Design the gear for the highest of four work speeds in a grinder's chuck gearbox. It sits on the end of a sliding cluster, beside the third gear.

The datum is the third gear's end face, which is 187.5 mm across. From it a ground seat of 80.04 mm diameter runs out 18 mm. The face is solid and may be drilled 24 mm deep. The mating pinion has 52 teeth of module 2.5 and 20 degrees, on a shaft 140 mm away. In mesh it lies from 2 to 18 mm from the datum. A 210 mm gear on the pinion's shaft begins at 22 mm.

The chuck's peak of 1,620 N m, through a reduction of 16.84, puts 96 N m on this gear. It turns at up to 402 rpm in splashed oil. Speeds are changed at rest, by sliding the teeth into mesh. We need 25 a year, for two-shift use.

At 140 mm centres and module 2.5 the pair shares 112 teeth, which leaves 60 for this gear.

**Separate piece.** Its teeth stand only 2 mm from the much larger third gear, where a hob has no room to run out. Made alone, it is hobbed freely and then pressed on.

**Material.** 42CrMo4 with hardened teeth, because their ends knock together at each change. The tooth force is 96 / 0.075 = 1.28 kN, or 32 N/mm² over a 16 mm face and module 2.5.

**Collar.** A 2 mm step, 140 mm across, seats on the third gear's face and brings the teeth in line with the pinion. It stays below the tooth roots, at 143.75 mm. The whole gear is 18 mm long and clears the next gear by 4 mm.

**Tooth ends.** With square ends the teeth would enter the pinion only where the backlash of about 0.4 mm lets them, and their hardened corners would chip. So both flanks of every tooth are bevelled at 45 degrees, by 0.7 mm at the pitch circle, at the end away from the third gear, which enters first. This leaves 0.31 mm of the 1.76 mm tip at that end, and 15.3 mm of full face, which raises the 32 N/mm² to 33.

**Grip.** The bore is ground to 80 mm, for 0.04 mm of press. A 5 mm hole at 48 mm radius takes a spring pin into the third gear. If the press fit slips, the pin carries 96 / 0.048 = 2.0 kN.

The part in FreeCAD (millimetres):

```python
"""Fourth gear, about its own axis. X counts from the machine's zero: the third gear's end face, the datum, lies at x = 2054, and the gear runs from there toward +X."""

import math
import FreeCAD as App
import Part
from FreeCAD import Vector

BOX_M = 2.5
SPEEDS = {1: (20, 92, 0), 2: (29, 83, -1), 3: (39, 73, 7), 4: (52, 60, 10)}  # teeth of pinion and gear, and the pinion's place along the layshaft in steps; 6, 9.6, 14.7 and 23.9 rpm at the chuck
IN_GEAR, FIRST_PINION_X, CHANGE_FACE, CHANGE_STEP = 4, 1876, 16, 18
GEAR_THROW = 2 * CHANGE_STEP  # from one speed to the next: a pair is 4 out of mesh before the next one enters
PINION_X = {k: (FIRST_PINION_X + place * CHANGE_STEP, FIRST_PINION_X + place * CHANGE_STEP + CHANGE_FACE) for k, (_, _, place) in SPEEDS.items()}
GEAR_X = {k: tuple(x + (IN_GEAR - k) * GEAR_THROW for x in span) for k, span in PINION_X.items()}
CLUSTER_X = (GEAR_X[2][0], GEAR_X[4][1])
CLUSTER_COLLAR_D = 140
CLUSTER_SEAT_D = 80
CLUSTER_PIN = (0, 48)
CROSS_PIN_D = 5
TOOTH_BEVEL = 0.7  # at 45 degrees, on both flanks at the end that enters the pinion first
RIGHT = Vector(1, 0, 0)


def boss(span, d, at=(0, 0)):
    """A cylinder along X, at the place (y, z)."""
    return Part.makeCylinder(d / 2, span[1] - span[0], Vector(span[0], *at), RIGHT)


def eased_bore(span, d, edge=1):
    """A bore with a lead-in at each end."""
    (start, end), r = span, d / 2
    profile = [(0, start), (r + edge, start), (r, start + edge), (r, end - edge), (r + edge, end), (0, end)]
    points = [Vector(x, 0, radius) for radius, x in profile]
    return Part.Face(Part.makePolygon(points + points[:1])).revolve(Vector(0, 0, 0), RIGHT, 360)


def gear(module, teeth, x, phase=0, backlash=0.2, bevel=0):
    """Involute teeth of 20 degrees, the middle of one at the angle phase; bevel is taken off each flank at the pitch circle."""
    pitch = module * teeth / 2
    base, root, tip = pitch * math.cos(math.radians(20)), pitch - 1.25 * module, pitch + module

    def involute(r):
        a = math.acos(base / r)
        return math.tan(a) - a

    def half(r):
        return (math.pi * module / 2 - backlash - 2 * bevel) / (2 * pitch) + involute(pitch) - involute(r)

    def spot(r, k, side):
        angle = math.radians(phase + k * 360 / teeth) + side * half(r)
        return Vector(x, r * math.cos(angle), r * math.sin(angle))

    def flank(k, side):
        curve = Part.BSplineCurve()
        curve.interpolate([spot(r, k, side) for r in radii])
        return curve.toShape()

    radii, edges = [root + (tip - root) * f for f in (0, 0.12, 0.35, 0.65, 1)], []
    for k in range(teeth):
        edges += [flank(k, -1),
                  Part.Arc(spot(tip, k, -1), spot(tip, k, 0), spot(tip, k, 1)).toShape(),
                  flank(k, 1),
                  Part.Arc(spot(root, k, 1), spot(root, k + 0.5, 0), spot(root, k + 1, -1)).toShape()]
    return Part.Face(Part.Wire(edges))


# Speeds are changed with the chuck at rest.
sections = [(GEAR_X[4][0], 0), (GEAR_X[4][1] - TOOTH_BEVEL, 0), (GEAR_X[4][1], TOOTH_BEVEL)]  # full teeth, then their bevelled ends
rim = Part.makeLoft([gear(BOX_M, SPEEDS[4][1], x, 270, bevel=bevel).OuterWire for x, bevel in sections], True, True)  # solid and ruled
hub = boss((GEAR_X[3][1], GEAR_X[4][0]), CLUSTER_COLLAR_D)  # spaces the gears along their shaft
wheel = rim.fuse(hub).removeSplitter()

length = (GEAR_X[3][1], CLUSTER_X[1])
wheel = wheel.cut(eased_bore(length, CLUSTER_SEAT_D, edge=1))
wheel = wheel.cut(boss(length, CROSS_PIN_D, CLUSTER_PIN))

result = wheel
Part.show(result)
```
